Holds a hand-panned sensor head out from a door, outdoors, with its cable inside.

Datum: pan axis at the socket's lower rim; x toward the door, z up.
- Door joint: plane x = 179.4, then a gasket held at 1.6 mm by a washer round each screw, and the door's pad, 102 × 158 centred at z = 23; four M8 × 30 screws at y = ±39, z = 83 and −37.
- Head: spigot 43.92 diameter, up to z = 25.5, with a groove 36 diameter from z = 7.5 to 14. A stop lug on its end, radius 21, points to the door at mid-pan and spans 53 degrees each side, less 3 mm at each flank; it reaches z = 35.5 and must be halted 127 degrees each way.
- The head must be lockable, and must not drop while unlocked.
- Below: a turning cap, 140 across at z = −61, narrowing to the neck at z = −0.5.
- Cable: 8 mm, from the pan axis to the joint's centre.
- A safety lanyard hooks on.
- Load: 150 N down, 245 beyond the pan axis, or sideways, 170 beyond it and 216 below the datum.
- 150 a year.

A bent, closed passage with a socket at one end and a flange at the other suits a cored sand casting in A356. It is parted on its middle plane, with 1.5 degrees of draft, 1 on the flange, and 3.5 mm walls.

The moment grows from 37 N·m at the socket to 60 at the root, and the underside falls by 15.5 degrees to match: the arm is 48 mm deep at the pan axis and 85 mm at its root. Stress in the hollow section stays under 10 MPa.

The socket is 60 mm outside and bored 44 mm, 28 deep at the front and 20 toward the door, where the passage's floor cuts in. This leaves 8 mm of wall for M6 threads. Three radial screws enter at z = 11. Two lock. The front one seats in a counterbore at radius 29, so an M6 × 10 is tight there yet reaches 3 mm into the groove and carries the head.

A 6 mm rib inside the elbow meets the stop lug. The flange's back is hollowed to a 4 mm rim and screw lands, with a notch at the bottom to drain it. A slotted eye underneath takes the lanyard.

CAD program (CadQuery, mm):

```python
"""Arm."""

from math import cos, radians, sin, tan
import cadquery as cq

WALL = 3.5
ROOT_R = 3
SEAM_X = 224
DOOR_DEPTH = 42
SOCKET_D = 60
ARM_DRAFT = 1.5
ARM_TOP, ARM_TOP_FALL, ARM_UNDER, ARM_UNDER_FALL, ARM_SPREAD = 71, 2, 23, 15.5, 1
ARM_TOP_R, ARM_UNDER_R, ARM_ROOT_UNDER_R, FLARE_X, FLARE_R, ELBOW_BLEND = 14, 18, 24, 154, 11, 7
FLANGE_UP, FLANGE_W, FLANGE_H, FLANGE_R, FLANGE_FRONT, FLANGE_SEAT, PAD_HIGH = 23, 102, 158, 8, 164.5, 166, 1
FLANGE_BOLTS = [(y, z) for z in (60, -60) for y in (-39, 39)]
FLANGE_WEB, FLANGE_RIM, SPOTFACE_D, NOTCH_W, NOTCH_DEPTH = 4, 4, 18, 20, 10
ARM_GASKET_SET = 1.6
PAD_FACE = -DOOR_DEPTH - PAD_HIGH
FLANGE_BACK = SEAM_X + PAD_FACE - ARM_GASKET_SET
EYE_X, EYE_W, EYE_DROP, EYE_T, EYE_SLOT = 80, 27, 11, 5, (13, 5.5)
SOCKET_BORE, SOCKET_DEPTH = 44, 28
LOCK_UP = 11
LOCK_ANGLES = (60, 300)
KEEPER_ANGLE = 180
KEEPER_SEAT = 29
KEEPER_SEAT_D = 12
STOP_RIB_T = 6
STOP_RIB_R = 15
STOP_RIB_Z = (30, 37, 48)
CLEAR = {2: 2.4, 3: 3.4, 4: 4.5, 6: 6.6, 8: 9}


def slope(angle):
    return tan(radians(angle))


def polar(r, angle):
    return r * cos(radians(angle)), r * sin(radians(angle))


def arm_section(x, grow=0):
    """The arm's section at x, drafted from its middle plane."""
    half = SOCKET_D / 2 + x * slope(ARM_SPREAD) + grow
    top, under = ARM_TOP - x * slope(ARM_TOP_FALL) + grow, ARM_UNDER - x * slope(ARM_UNDER_FALL) - grow
    lean = half * slope(ARM_DRAFT)
    corners = [(0, top), (-half, top - lean), (-half, under + lean), (0, under), (half, under + lean), (half, top - lean)]
    section = cq.Face.makeFromWires(cq.Wire.makePolygon([cq.Vector(x, y, z) for y, z in corners], close=True))
    section = section.fillet2D(
        ARM_TOP_R + grow,
        [v for v in section.Vertices() if abs(v.Y) > 1 and v.Z > (top + under) / 2],
    )
    section = section.fillet2D(
        ARM_UNDER_R + (ARM_ROOT_UNDER_R - ARM_UNDER_R) * x / FLARE_X + grow,
        [v for v in section.Vertices() if abs(v.Y) > half - 0.01 and v.Z < under + 2],
    )
    return section.outerWire()


def arm_body(grow, foot):
    """Elbow, beam and flared root; with a negative grow, the room inside them."""
    r, top = SOCKET_D / 2 + grow, ARM_TOP + grow
    nose = (
        cq.Sketch()
        .polygon([(0, foot), (r, foot), (r, top - r * slope(ARM_DRAFT)), (0, top), (0, foot)])
        .vertices(cq.NearestToPointSelector((r, top, 0)))
        .fillet(ARM_TOP_R + grow)
    )
    socket = cq.Workplane("XY", origin=(0, 0, foot)).circle(r).extrude(ARM_TOP - ARM_TOP_R - 5 - foot)
    beam = cq.Solid.makeLoft([arm_section(0, grow), arm_section(FLARE_X, grow)], True)
    flare = FLARE_R - grow
    root = cq.Solid.makeLoft(
        [arm_section(FLARE_X + flare * sin(radians(a)), grow + flare * (1 - cos(radians(a)))) for a in range(0, 81, 16)]
    )
    return (
        cq.Workplane("YZ")
        .placeSketch(nose)
        .revolve(180, (0, 0, 0), (0, 1, 0))
        .union(socket)
        .union(beam)
        .union(root)
    )


def elbow_blend(body):
    """The fillet between socket and underside, lofted round the socket; it runs out toward the flanks."""
    r, sunk = SOCKET_D / 2, cq.Vector(-0.15, 0.15)

    def underside(at, angle):
        x, y = polar(at, angle)
        line = cq.Edge.makeLine(cq.Vector(x, y, -SOCKET_D), cq.Vector(x, y, 2 * ARM_TOP))
        return cq.Vector(at, min(v.Z for v in line.intersect(body.val()).Vertices()))

    sections = []
    for angle in range(-80, 81, 10):
        corner = underside(r + 0.01, angle)
        far = underside(r + ELBOW_BLEND * cos(radians(angle)) ** 2, angle)
        inner = corner + sunk * 15
        c, s = polar(1, angle)
        sections.append(
            cq.Workplane(cq.Plane(origin=(0, 0, 0), xDir=(c, s, 0), normal=(s, -c, 0)))
            .bezier([corner + sunk - cq.Vector(0, (far - corner).Length), corner + sunk, far + sunk])
            .lineTo(inner.x, inner.y)
            .close()
            .val()
        )
    return cq.Solid.makeLoft(sections)


def arm_skin():
    """The arm as a solid."""
    lean = FLANGE_W / 2 * slope(1)
    w, h = FLANGE_W / 2, FLANGE_H / 2
    outline = (
        cq.Sketch()
        .polygon([
            (0, h + lean / 2), (-w, h - lean / 2), (-w, lean / 2 - h), (0, -h - lean / 2),
            (w, lean / 2 - h), (w, h - lean / 2), (0, h + lean / 2),
        ])
        .vertices("<X or >X")
        .fillet(FLANGE_R)
    )
    plan = (
        cq.Sketch()
        .polygon([
            (FLANGE_FRONT - lean, 0), (FLANGE_FRONT, -w - 0.1), (FLANGE_BACK + 1, -w - 0.1),
            (FLANGE_BACK + 1, w + 0.1), (FLANGE_FRONT, w + 0.1), (FLANGE_FRONT - lean, 0),
        ])
        .vertices(">>X[1]")
        .fillet(2)
    )
    flange = (
        cq.Workplane("YZ", origin=(FLANGE_FRONT - 2, 0, FLANGE_UP))
        .placeSketch(outline)
        .extrude(FLANGE_BACK - FLANGE_FRONT + 2)
        .intersect(cq.Workplane("XY").placeSketch(plan).extrude(FLANGE_H, both=True))
    )

    # Eye for the safety lanyard
    c, s = polar(1, ARM_UNDER_FALL)
    eye_plane = cq.Plane(
        origin=(EYE_X, 0, ARM_UNDER - EYE_X * slope(ARM_UNDER_FALL)), xDir=(c, 0, -s), normal=(0, -1, 0)
    )
    eye_outline = (
        cq.Sketch()
        .polygon([
            (-EYE_W / 2 - 1, 2), (-EYE_W / 2 + 3, -EYE_DROP), (EYE_W / 2 - 3, -EYE_DROP),
            (EYE_W / 2 + 1, 2), (-EYE_W / 2 - 1, 2),
        ])
        .vertices("<Y")
        .fillet(7)
    )
    eye_slot = (
        cq.Workplane(eye_plane)
        .center(0, -EYE_SLOT[1] / 2 - 0.5)
        .slot2D(*EYE_SLOT)
        .extrude(EYE_T, both=True)
    )
    eye = cq.Workplane(eye_plane).placeSketch(eye_outline).extrude(EYE_T / 2, both=True).cut(eye_slot)

    body = arm_body(0, 0)
    return body.union(elbow_blend(body)).union(flange).union(eye)


def flange_recess():
    return (
        cq.Sketch()
        .rect(FLANGE_W - 2 * FLANGE_RIM, FLANGE_H - 2 * FLANGE_RIM)
        .push([(y + 11 * y / abs(y), z + 11 * z / abs(z)) for y, z in FLANGE_BOLTS])
        .rect(40, 40, mode="s")
        .reset()
        .vertices("not (<X or >X or <Y or >Y)")
        .fillet(9)
        .reset()
        .vertices("<X or >X or <Y or >Y")
        .fillet(ROOT_R)
    )


def arm_room():
    """The hollow that the core leaves, from the socket to the flange's back."""
    bore = cq.Workplane("XY").circle(SOCKET_BORE / 2).extrude(SOCKET_DEPTH + 1)
    recess = (
        cq.Workplane("YZ", origin=(FLANGE_FRONT + FLANGE_WEB - 0.5, 0, FLANGE_UP))
        .placeSketch(flange_recess())
        .extrude(FLANGE_BACK - FLANGE_FRONT - FLANGE_WEB + 0.5, taper=-1.5)
    )
    # The rib that the cap's lug meets at each end of the heading
    wall, (foot, shoulder, top) = 1 - SOCKET_D / 2, STOP_RIB_Z
    rib = (
        cq.Workplane("XZ")
        .polyline([(wall, foot), (-STOP_RIB_R, foot), (-STOP_RIB_R, shoulder), (wall, top)])
        .close()
        .extrude(STOP_RIB_T / 2, both=True)
    )
    return arm_body(-WALL, SOCKET_DEPTH).union(bore).union(recess).cut(rib)


bore_chamfer = (
    cq.Workplane("XZ")
    .polyline([(0, 0), (SOCKET_BORE / 2 + 0.8, 0), (SOCKET_BORE / 2, 0.8), (0, 0.8)])
    .close()
    .revolve(360, (0, 0, 0), (0, 1, 0))
)
bolt_holes = (
    cq.Workplane("YZ", origin=(FLANGE_SEAT, 0, FLANGE_UP))
    .pushPoints(FLANGE_BOLTS)
    .circle(CLEAR[8] / 2)
    .extrude(FLANGE_W / 4, both=True)
)
spotfaces = (
    cq.Workplane("YZ", origin=(FLANGE_SEAT, 0, FLANGE_UP))
    .pushPoints(FLANGE_BOLTS)
    .circle(SPOTFACE_D / 2)
    .extrude(-6)
)
notch = cq.Workplane("XY", origin=(FLANGE_BACK, 0, FLANGE_UP - FLANGE_H / 2)).box(
    2 * NOTCH_DEPTH, NOTCH_W, 3 * FLANGE_RIM
)
lock_hole = cq.Workplane("YZ", origin=(0, 0, LOCK_UP)).circle(3).extrude(SOCKET_D / 2 + 0.2)
keeper_seat = (
    cq.Workplane("YZ", origin=(KEEPER_SEAT, 0, LOCK_UP))
    .circle(KEEPER_SEAT_D / 2)
    .extrude(3)
    .rotate((0, 0, 0), (0, 0, 1), KEEPER_ANGLE)
)

arm = arm_skin().cut(arm_room()).cut(bore_chamfer).cut(bolt_holes).cut(spotfaces).cut(notch)
for a in (*LOCK_ANGLES, KEEPER_ANGLE):
    arm = arm.cut(lock_hole.rotate((0, 0, 0), (0, 0, 1), a))
arm = arm.cut(keeper_seat)

result = arm
```
